Fixed base of a small desktop robot whose body turns on it. Heights are from the table, radii from the pan axis, angles anticlockwise from +X; front is 270°.

- Underneath: adhesive pad, Ø50.8 × 1.
- On the pad: steel plate, Ø36 × 1.5, front flat at 17; M2 threads at radius 6.9, 45/165/285°; Ø5.4 centre hole round the shaft's tip; slot 2.4 wide for the lead's cores, from the back edge to 6 behind the axis.
- Bearing inner ring: bore 20, land Ø21.8, seated at 4.7.
- Clamp ring above 4.8, to be located by its Ø7.7 bore with a front flat at 3.15.
- Motor shaft: Ø5, flats 3 apart facing front and back, tip at 1.7; 27 mN·m, no play.
- Lead: T-shaped grip 8 × 3.5 × 1.2, neck 4.2, from 18.1 behind the axis. Its plug needs 3.5 × 6.6 at radius 6.35, 105°; its four cores, Ø1.4 together, rise 5.7 behind the axis.
- Body underside: 3.7; 5.2 between radii 15 and 18.2, where its front lug (±7°) must stop at 92° each way.
- Screws with 3.8 heads pass at radius 22.7, 42/138/270°.
- Push: 30 N at 110 high.
- 20,000 a year.

The foot has to key a shaft, seat a bearing and anchor a lead within a few millimetres of height. One PC-ABS moulding does all three, with the dome and socket in the cavity and the pockets in the core.

- The hub rises to 7 mm. Its socket is 0.25 mm wider than the shaft's flats, and four crush ribs take up that play. A flat on the hub clocks the clamp ring.
- A narrow ledge at 4.7 mm carries the inner ring only. The steel plate sits in a pocket right below, so the screws squeeze the foot between plate and bearing and the push goes into steel.
- The two ends of a 2 mm curved wall, at 9° and 171°, are the pan stops.
- The grip's pocket is a T, so a pull on the lead stays in the foot. Its roof would break through the 2 mm edge, so a hood 3.2 mm high covers it.
- Three 4.1 mm holes let the long screws and their driver through.

The model, in build123d:

```python
"""Foot."""

import math
from build123d import *

DRAFT = 0.6  # hidden bosses and ribs
CLEAR = 2.3
SHAFT = 5
FLATS = 3
SOCKET_PLAY, CRUSH_R, CRUSH = 0.25, 0.4, 0.05  # the shaft's socket, and how far each rib is crushed
FOOT_R, FOOT_EDGE, FOOT_TOP, DOME_R, DOME_ROUND = 25.6, 2, 3.5, 17.8, 108
PAD_T = 1
BALLAST_R = 18
BALLAST_T = 1.5
BALLAST_FLAT = 17
HUB_R, HUB_TOP, HUB_FLAT = 3.8, 7, 3.1
BEARING_BORE = 20
BEARING_Z = 4.7
INNER_LAND = 10.9
FOOT_SCREW_R = 6.9
FOOT_SCREW_ANGLES = (45, 165, 285)
PAN, PAN_OVERRUN, LUG_HALF, STOP_R, STOP_W, STOP_TOP = 90, 2, 7, 16.6, 2, 4.9
DRIVER_HOLE = 4.1  # in the foot, under each long screw
LANE_W = 2.4
RISER_Y = 5.7
WAY_ANGLE, WAY_R, WAY_W, WAY_D = 105, 6.35, 6.6, 3.5  # through foot and retainer; it passes the lead's plug
GRIP_Y = 18.1
GRIP_W = 8
GRIP_L = 3.5
GRIP_T = 1.2
GRIP_NECK = 4.2
HOOD_W = 10.6
HOOD_TOP = 3.2
TIE_R = 22.7
TIE_ANGLES = (-90, 42, 138)
BOTTOM = (Align.CENTER, Align.CENTER, Align.MIN)


def polar(radius, angle):
    return radius * math.cos(math.radians(angle)), radius * math.sin(math.radians(angle))


def circle_of(radius, angles):
    return [polar(radius, angle) for angle in angles]


def pins(places, d, root, tip, plane=Plane.XY, mode=Mode.ADD, draft=DRAFT):
    """Bosses or holes of diameter d at the tip, which widen toward the root by the draft."""
    wide, length = d / 2 + abs(tip - root) * math.tan(math.radians(draft)), abs(tip - root)
    with Locations(plane.offset(min(root, tip))), Locations(*places):
        if draft:
            Cone(*((wide, d / 2) if root < tip else (d / 2, wide)), length, align=BOTTOM, mode=mode)
        else:
            Cylinder(d / 2, length, align=BOTTOM, mode=mode)


def holes(places, d, mouth, end, plane=Plane.XY, draft=0):
    pins(places, d, mouth, end, plane, Mode.SUBTRACT, draft)


def double_d(play):
    """The stepper's shaft across its flats."""
    with BuildSketch() as outline:
        Circle(SHAFT / 2 + play)
        Rectangle(2 * SHAFT, FLATS + play, mode=Mode.INTERSECT)
    return outline.sketch


def shaft_socket(depth):
    """Socket for the 24BYJ48 shaft, down from its mouth. Four crush ribs grip the flats; along them the shaft floats."""
    with BuildPart() as socket:
        extrude(double_d(SOCKET_PLAY), -depth)
        with GridLocations(2.4, FLATS + 2 * (CRUSH_R - CRUSH), 2, 2):
            Cylinder(CRUSH_R, 2 * depth, mode=Mode.SUBTRACT)
        extrude(double_d(SOCKET_PLAY + 0.5), -0.7, taper=35)
    return socket.part


def sector(inner, outer, start, end):
    """A piece of a ring, between two angles."""
    with BuildSketch() as outline:
        with BuildLine():
            for radius in (inner, outer):
                CenterArc((0, 0), radius, start, end - start)
            for angle in (start, end):
                Line(polar(inner, angle), polar(outer, angle))
        make_face()
    return outline.sketch


TIES = circle_of(TIE_R, TIE_ANGLES)
FOOT_SCREWS = circle_of(FOOT_SCREW_R, FOOT_SCREW_ANGLES)


def lead_way():
    with BuildSketch() as outline:
        with Locations(polar(WAY_R, WAY_ANGLE)):
            RectangleRounded(WAY_D, WAY_W, 0.8, rotation=WAY_ANGLE)
    return outline.sketch


def grip_outline(play, start=GRIP_Y):
    """The flat end of the lead's moulded grip: a T, so that a pull stays in the foot."""
    with BuildSketch() as outline:
        with Locations((0, start)):
            RectangleRounded(GRIP_W + 2 * play, GRIP_Y + GRIP_L + play - start, 0.5, align=(Align.CENTER, Align.MIN))
            Rectangle(GRIP_NECK + 2 * play, FOOT_R + 0.5 - start, align=(Align.CENTER, Align.MIN))
    return outline.sketch


def hub_outline(play):
    """The foot's hub, whose flat clocks the retainer."""
    with BuildSketch() as outline:
        Circle(HUB_R + play)
        with Locations((0, -HUB_FLAT - play)):
            Rectangle(2 * HUB_R, HUB_R, align=(Align.CENTER, Align.MAX), mode=Mode.SUBTRACT)
    return outline.sketch


def ballast_outline(play):
    with BuildSketch() as outline:
        Circle(BALLAST_R + play)
        with Locations((0, -BALLAST_FLAT - play)):
            Rectangle(BALLAST_R, 2, align=(Align.CENTER, Align.MAX), mode=Mode.SUBTRACT)
    return outline.sketch


ceiling, shoulder, travel = PAD_T + BALLAST_T, BEARING_BORE / 2 - 0.2, PAN + PAN_OVERRUN + LUG_HALF
with BuildPart() as foot:
    with BuildSketch(Plane.XZ):
        with BuildLine():
            Polyline((DOME_R, FOOT_TOP), (INNER_LAND + 0.1, FOOT_TOP), (INNER_LAND, BEARING_Z), (shoulder, BEARING_Z), (shoulder - 0.1, FOOT_TOP),
                     (0, FOOT_TOP), (0, PAD_T), (FOOT_R, PAD_T), (FOOT_R - 0.03, FOOT_EDGE))
            RadiusArc((FOOT_R - 0.03, FOOT_EDGE), (DOME_R, FOOT_TOP), -DOME_ROUND)  # the domed top
        make_face()
    revolve(axis=Axis.Z)
    fillet([e for e in foot.edges() if abs(e.center().Z - FOOT_EDGE) < 0.01], 0.3)
    extrude(Pos(0, 0, FOOT_TOP) * hub_outline(0), HUB_TOP - FOOT_TOP, taper=DRAFT)
    chamfer(foot.edges().group_by(Axis.Z)[-1], 0.3)
    extrude(Pos(0, 0, FOOT_TOP) * sector(STOP_R - STOP_W / 2, STOP_R + STOP_W / 2, travel - 90, 270 - travel), STOP_TOP - FOOT_TOP)  # its ends are the pan stops
    with BuildSketch(Plane.XY.offset(PAD_T)):  # hood over the lead's grip
        with Locations((0, FOOT_R)):
            Rectangle(HOOD_W, 2 * (FOOT_R - STOP_R))
        Circle(FOOT_R - 0.1, mode=Mode.INTERSECT)
    extrude(amount=HOOD_TOP - PAD_T)
    extrude(Pos(0, 0, PAD_T) * ballast_outline(0.15), BALLAST_T, mode=Mode.SUBTRACT)
    extrude(Pos(0, 0, PAD_T) * grip_outline(0.1, BALLAST_R - 1), GRIP_T, mode=Mode.SUBTRACT)
    with BuildSketch(Plane.XY.offset(ceiling)):  # the lead rises here
        add(lead_way())
        with Locations((0, shoulder - 0.15)):
            RectangleRounded(LANE_W, shoulder - RISER_Y, 0.8, align=(Align.CENTER, Align.MAX))
    extrude(amount=FOOT_TOP - ceiling, mode=Mode.SUBTRACT)
    add(Pos(0, 0, HUB_TOP) * shaft_socket(HUB_TOP), mode=Mode.SUBTRACT)
    holes(FOOT_SCREWS, CLEAR, ceiling, FOOT_TOP)
    holes(TIES, DRIVER_HOLE, PAD_T, FOOT_TOP)

result = foot.part
```
